To hold a window cleaning robot on the glass, this fan wheel must give about 2,800 Pa at 4 l/s, turning at 22,000 rpm, clockwise seen from the motor above. The motor's knurled 3.17 mm shaft points down, and its end is Z = 0; the housing round the wheel is 69.7 mm in the bore, with its roof at Z = 9.5. Under the roof the heads of the motor's two screws, 5.6 mm across and 12.5 mm off the axis, reach down to Z = 7.1. A separate cover disc, 64 mm across with a 23 mm inlet, closes the wheel from below with its upper face at Z = −1.7 and turns with it; 50,000 sets a year.

Suction comes from tip speed. Blades reaching 61 mm across run at 70 m/s, and 2,800 Pa is then 0.47 of density times speed squared, a fair estimate for backward blades, still to be tested.

I mould back plate, hub and nine blades in one piece of glass-filled nylon. At the plate's rim, density times speed squared is about 7 MPa, far below its strength.

The plate is 63 mm across and 1.3 mm thick. The blades hang from it, 1.2 mm thick and 7.1 mm deep. They start at 13.5 mm radius, just outside the inlet, and sweep back by 58°. They reach 0.4 mm past the cover's face, into grooves that place it for welding. Flat ends would have nothing that melts first in ultrasonic welding, so each blade's lower edge carries a ridge, 0.25 mm high and 0.5 mm wide. The blades still stand 0.15 mm deep in the grooves when welding starts, and the melt, 0.06 mm² in section, fits into the 0.08 mm² beside them. Nylon usually gets ridges twice as high, for a stronger weld; here 2,800 Pa on the cover makes only about 8 N, spread over 240 mm of weld. The blades load it more: at 22,000 rpm each of them, weighing 0.3 g, is flung outward with about 35 N. If the cover takes half of that, a weld 27 mm long and 0.5 mm wide bears 1.3 MPa, far below nylon's strength.

The hub is 8.5 mm long on both sides of the plate, so the wheel sits square on the shaft. Its 3.14 mm bore is a press fit on the knurl. The hub's lower end is rounded toward the incoming air.

Welding alone leaves the wheel out of balance. The cover weighs about 6 g and can sit 0.1 mm off centre in its grooves; that is 0.6 g mm, which pulls round with 3 N at 22,000 rpm. Grade G6.3 allows 0.04 g mm. That is 3 µm off the axis, and pressing the wheel onto the shaft can shift it by more. So each wheel is balanced to this grade on its own motor, in the housing, by milling the cover's underside near the rim, which lies open from below. To cure 0.6 g mm takes 0.02 g: 0.5 mm of the cover's 1.5 mm, over 30 mm². I ask the cover's designer to allow for that.

The model, in FreeCAD:

```python
"""Impeller. Heights here count from the window's glass: the shaft's end, Z = 0 in the brief, lies at Z = 45."""

import math
import FreeCAD as App
import Part
from FreeCAD import Vector

DRAFT = 0.8
RIB_FILLET = 0.6
IMPELLER_D, IMPELLER_Z, IMPELLER_T, IMPELLER_HUB_D, IMPELLER_HUB_Z, IMPELLER_HUB_TOP = 63, 50, 1.3, 7, 45, 53.5
BLADES, BLADE_T, BLADE_GROOVE = 9, 1.2, 0.4
BLADE = [(13.5, 0), (22, 36), (30, 58)]  # radius and angle along a backward-curved blade; it turns clockwise
SHROUD_Z = 41.8
SHROUD_T = 1.5
IMPELLER_BORE = 3.14
RIDGE_W, RIDGE_H = 0.5, 0.25  # on the blades' lower edges; they melt when the cover is welded on
UP = Vector(0, 0, 1)


def polar(r, angle):
    return Vector(r * math.cos(math.radians(angle)), r * math.sin(math.radians(angle)), 0)


def peg(d, root, tip):
    """A drafted boss, d across at the tip and wider toward the root."""
    height = abs(tip - root)
    root_radius = d / 2 + height * math.tan(math.radians(DRAFT))
    return Part.makeCone(root_radius, d / 2, height, Vector(0, 0, root), UP if tip > root else -UP)


def circles(shape, d, z):
    """The round edges of diameter d at height z."""
    return [e for e in shape.Edges if isinstance(e.Curve, Part.Circle)
            and abs(2 * e.Curve.Radius - d) < 0.01 and abs(e.Curve.Center.z - z) < 0.01]


def around(shape):
    """One copy of the shape for each blade."""
    return [shape.rotated(Vector(0, 0, 0), UP, i * 360 / BLADES) for i in range(BLADES)]


start, middle, end = [polar(r, a) for r, a in BLADE]
path = Part.Arc(start, middle, end).toShape()
centre = path.Curve.Center
sweep_angle = math.degrees(path.LastParameter - path.FirstParameter)


def along_blade(section):
    """Sweep a section along the blade's arc; its points are (distance outward from the arc, height)."""
    outward = (start - centre).normalize()
    points = [start + outward * s + UP * z for s, z in section]
    return Part.Face(Part.makePolygon(points + points[:1])).revolve(centre, UP, sweep_angle)


def blade_end(point, turn):
    """Half a cone that rounds off one end of the blade."""
    outward = point - centre
    base = point + UP * blade_z
    half = Part.makeCone(tip, root, IMPELLER_Z - blade_z, base, UP, 180)
    return half.rotated(base, UP, math.degrees(math.atan2(outward.y, outward.x)) + turn)


# One drafted blade, from the disc down to its lower edge
blade_z = SHROUD_Z + SHROUD_T - BLADE_GROOVE
root = BLADE_T / 2
tip = root - (IMPELLER_Z - blade_z) * math.tan(math.radians(DRAFT))
blade = along_blade([(-root, IMPELLER_Z), (-tip, blade_z), (tip, blade_z), (root, IMPELLER_Z)])
blade = blade.multiFuse([blade_end(start, 180), blade_end(end, 0)]).removeSplitter()

# One blade's ridge; its root lies inside the blade
ridge = along_blade([
    (0, blade_z - RIDGE_H),
    (0.75 * RIDGE_W, blade_z + RIDGE_H / 2),
    (-0.75 * RIDGE_W, blade_z + RIDGE_H / 2),
])

impeller = Part.makeCylinder(IMPELLER_D / 2, IMPELLER_T, Vector(0, 0, IMPELLER_Z))
impeller = impeller.multiFuse(around(blade) + [
    peg(IMPELLER_HUB_D, IMPELLER_Z, IMPELLER_HUB_Z),
    peg(IMPELLER_HUB_D, IMPELLER_Z + IMPELLER_T, IMPELLER_HUB_TOP),
]).removeSplitter()

# The sharp inside edges: all those on the disc's two faces but its rim
inside_corners = [
    e for e in impeller.Edges
    if e.Length < 2 * IMPELLER_D
    and any(all(abs(v.Z - z) < 0.01 for v in e.Vertexes) for z in (IMPELLER_Z, IMPELLER_Z + IMPELLER_T))
]
impeller = impeller.makeFillet(RIB_FILLET, inside_corners)

impeller = impeller.cut(
    Part.makeCylinder(IMPELLER_BORE / 2, IMPELLER_HUB_TOP - IMPELLER_HUB_Z, Vector(0, 0, IMPELLER_HUB_Z)))
impeller = impeller.makeChamfer(0.4, circles(impeller, IMPELLER_BORE, IMPELLER_HUB_TOP))
impeller = impeller.makeFillet(1, circles(impeller, IMPELLER_HUB_D, IMPELLER_HUB_Z))
impeller = impeller.multiFuse(around(ridge)).removeSplitter()

result = impeller
Part.show(result)
```
